This housing of a small double-acting air cylinder guides the piston, closes the rear end and holds the cylinder in a machine. Distances run from its rear face.
- Piston: 11.9 mm, its seal running in a 12 mm bore from 7.5 to 40.5 mm; it stops on a wall at 3 mm.
- Air enters behind 7.5 mm and near 46 mm, from two M5 fittings, 10 mm across flats.
- Rod cover: 12.92 mm, on a 30° cone ending at 48.8 mm; its O-ring, 13.4 mm outside, sits at 50.3 mm; its 13.85 mm flange ends at 56 mm, against a DIN 472 14 x 1 ring.
- Two M3 ISO 4762 screws, 22 mm apart across the axis, heads sunk at either end.
- Magnetic switches, clamped anywhere along it by M3 square nuts, 5.5 mm across.
- 15 bar proof, oil-free air.
- Within 28 x 28 x 65 mm and 75 g.
- 20,000 a year.

The switch nuts need a T-slot along the whole length, and at 20,000 a year an extrusion die gives it for nothing. 6063-T6 extrudes well, anodises hard for the sliding seal and lets the magnet's field through.

A 25 mm square keeps the mass near 62 g; 28 mm would add 25 g. The screws take one diagonal. The slot's rail and the ports take the other, where a port drilled 6.2 mm deep from a face 13.5 mm out still leaves 0.8 mm to the 13 mm parts of the bore.

The bore is blind, with a 13 mm run-out for reamer and hone that also leads air round the piston. The 3 mm rear wall sees 0.75 × 1.5 × (6.5/3)² = 5.3 MPa at proof pressure. The front opens to 14 mm, so the O-ring passes the ring groove untouched, and a 20° ramp then squeezes it into the 13 mm seat. The groove comes within 0.45 mm of the front counterbores, outside the pressure.

The part in CadQuery (millimetres):

```python
"""Body. The collar is the rod cover, and the gasket is its O-ring."""

import cadquery as cq
from math import radians, tan

BORE_D = 12
LEAD_IN = 0.3
EDGE_BREAK = 0.15
RAMP_ANGLE = 30  # where the piston seal passes
RAMP = 1 / tan(radians(RAMP_ANGLE))
BODY_W = 25
BODY_L = 58
CORNER_D = 32
CORNER_R = 0.5
RAIL_ANGLE = 45
SHOULDER_Y = 7.8
RAIL_W = 7.8
RAIL_TOP = 14
RAIL_R = 0.4
SLOT_W = 5.7  # takes a switch's M3 square nut, DIN 562
SLOT_FLOOR = 10
SLOT_MOUTH = 3.5
SLOT_LIP = 0.9
SLOT_R = 0.25
VEE_W = 1.4
VEE_DEPTH = 0.3
RELIEF_W = 0.8
RELIEF_DEPTH = 0.2
END_BREAK = 0.1
MOUNT_PITCH = 22
MOUNT_D = 3.5
COUNTERBORE_D = 6.5
COUNTERBORE_DEPTH = 3.5
MOUNT_HOLES = [(-MOUNT_PITCH / 2, 0), (MOUNT_PITCH / 2, 0)]
REAR_WALL = 3
BORE_END_D = 13  # run-out for reamer and hone, and the rear port's way round the piston
BORE_END_L = 3
BORE_END_R = 0.4
SEAT_D = 13
SEAT_DEPTH = 9.2
MOUTH_D = 14  # the gasket passes lip and ring groove without touching
MOUTH_DEPTH = 3.5
SEAT_RAMP_ANGLE = 20  # squeezes the gasket from the mouth into the seat
RING_GROOVE_D = 14.6  # DIN 472 groove for a 14 bore
RING_GROOVE_W = 1.1
ENTRY_LIP = 0.9
STEP_L = (SEAT_D - BORE_D) / 2 * RAMP
BORE_END_RAMP_L = (BORE_END_D - BORE_D) / 2 * RAMP
SEAT_RAMP_L = (MOUTH_D - SEAT_D) / 2 / tan(radians(SEAT_RAMP_ANGLE))
PORT_D = 5
PORT_PITCH = 0.8
PORT_THREAD_L = 5
PORT_DRILL_L = 6.2
PORT_FACE_Y = 13.5  # leaves a sealing face of 8
PORT_SPOT_D = 12.4  # clears the corners of a fitting 10 across flats
REAR_PORT = 7  # its spot face leaves the rear face whole
FRONT_PORT = 11
FEED_D = 1.5
FEED_OFFSET = 1.2  # each feed hole lies behind its port's centre, clear of piston seal and collar
PORTS_Z = [REAR_PORT, BODY_L - FRONT_PORT]
RING_Z = BODY_L - ENTRY_LIP - RING_GROOVE_W
STEP_Z = BODY_L - SEAT_DEPTH


def bar(width, y0, y1):
    """A full-length bar, centred on x, from y0 to y1."""
    return cq.Workplane().box(width, y1 - y0, BODY_L, centered=(True, False, False)).translate((0, y0, 0))


def prism(*points):
    """A full-length prism over these points."""
    return cq.Workplane().polyline(points).close().extrude(BODY_L)


def body_section():
    """The extrusion: a square with cut corners, one of which carries the switch rail."""
    foot, corner = -RAIL_W / 2, -CORNER_D / 2
    turned = cq.Workplane().transformed(rotate=(0, 0, RAIL_ANGLE))
    section = (
        turned.rect(BODY_W, BODY_W).extrude(BODY_L)
        .intersect(turned.circle(CORNER_D / 2).extrude(BODY_L))
        .cut(bar(CORNER_D, SHOULDER_Y, SHOULDER_Y + CORNER_D))
        .edges("|Z").fillet(CORNER_R)
    )
    # Rail and T-slot
    section = (
        section.union(bar(RAIL_W, 0, RAIL_TOP).edges("|Z and >Y").fillet(RAIL_R))
        .cut(bar(SLOT_W, SLOT_FLOOR, RAIL_TOP - SLOT_LIP))
        .cut(bar(SLOT_MOUTH, SLOT_FLOOR, SLOT_FLOOR + RAIL_TOP))
        .edges("|Z")
        .filter(lambda e: e.Center().y > SHOULDER_Y + SLOT_R and abs(e.Center().x) < SLOT_W / 2 + SLOT_R)
        .fillet(SLOT_R)
    )
    # Relief at the rail's foot on -x, and vee along the port corner
    return (
        section.cut(prism((foot, SHOULDER_Y), (foot - RELIEF_W, SHOULDER_Y), (foot, SHOULDER_Y - RELIEF_DEPTH)))
        .edges("|Z")
        .filter(lambda e: 0 < e.Center().y < SHOULDER_Y + SLOT_R and abs(e.Center().x) < RAIL_W / 2 + SLOT_R)
        .fillet(SLOT_R)
        .cut(prism((0, corner + VEE_DEPTH), (-VEE_W / 2, corner), (VEE_W / 2, corner)))
    )


body = body_section().faces("<Z or >Z").edges().chamfer(END_BREAK)

# Blind bore; its step seats the collar and leads the piston seal in
end_z, mouth_z = REAR_WALL + BORE_END_L, BODY_L - MOUTH_DEPTH
bore = (
    cq.Workplane("XZ")
    .polyline([
        (0, REAR_WALL), (BORE_END_D / 2, REAR_WALL), (BORE_END_D / 2, end_z),
        (BORE_D / 2, end_z + BORE_END_RAMP_L), (BORE_D / 2, STEP_Z - STEP_L), (SEAT_D / 2, STEP_Z),
        (SEAT_D / 2, mouth_z - SEAT_RAMP_L), (MOUTH_D / 2, mouth_z), (MOUTH_D / 2, BODY_L - EDGE_BREAK),
        (MOUTH_D / 2 + EDGE_BREAK, BODY_L), (0, BODY_L),
    ])
    .close()
    .revolve(360, (0, 0, 0), (0, 1, 0))
    .faces("<Z").edges().fillet(BORE_END_R)
)
ring_groove = cq.Workplane(origin=(0, 0, RING_Z)).circle(RING_GROOVE_D / 2).extrude(RING_GROOVE_W)
body = body.cut(bore).cut(ring_groove)

# Mounting holes, counterbored from both ends
hole_r, counterbore_r = MOUNT_D / 2, COUNTERBORE_D / 2
mount_hole = (
    cq.Workplane("XZ")
    .polyline([
        (0, 0), (counterbore_r + EDGE_BREAK, 0), (counterbore_r, EDGE_BREAK),
        (counterbore_r, COUNTERBORE_DEPTH), (hole_r + LEAD_IN, COUNTERBORE_DEPTH),
        (hole_r, COUNTERBORE_DEPTH + LEAD_IN), (hole_r, BODY_L - COUNTERBORE_DEPTH - LEAD_IN),
        (hole_r + LEAD_IN, BODY_L - COUNTERBORE_DEPTH), (counterbore_r, BODY_L - COUNTERBORE_DEPTH),
        (counterbore_r, BODY_L - EDGE_BREAK), (counterbore_r + EDGE_BREAK, BODY_L), (0, BODY_L),
    ])
    .close()
    .revolve(360, (0, 0, 0), (0, 1, 0))
)
for x, y in MOUNT_HOLES:
    body = body.cut(mount_hole.translate((x, y, 0)))

# Ports: spot face, thread and feed hole
port_r, core = PORT_D / 2, (PORT_D - PORT_PITCH) / 2
spot_top = PORT_FACE_Y - CORNER_D / 2
port = (
    cq.Workplane("XY", origin=(0, -PORT_FACE_Y, 0))
    .polyline([
        (0, PORT_DRILL_L), (core, PORT_DRILL_L), (core, PORT_THREAD_L), (port_r, PORT_THREAD_L),
        (port_r, LEAD_IN), (port_r + LEAD_IN, 0), (PORT_SPOT_D / 2, 0), (PORT_SPOT_D / 2, spot_top), (0, spot_top),
    ])
    .close()
    .revolve(360, (0, 0, 0), (0, 1, 0))
)
feed = cq.Workplane("XZ", origin=(0, -PORT_FACE_Y, -FEED_OFFSET)).circle(FEED_D / 2).extrude(-PORT_FACE_Y)
for z in PORTS_Z:
    body = body.cut(port.translate((0, 0, z))).cut(feed.translate((0, 0, z)))

result = body
```
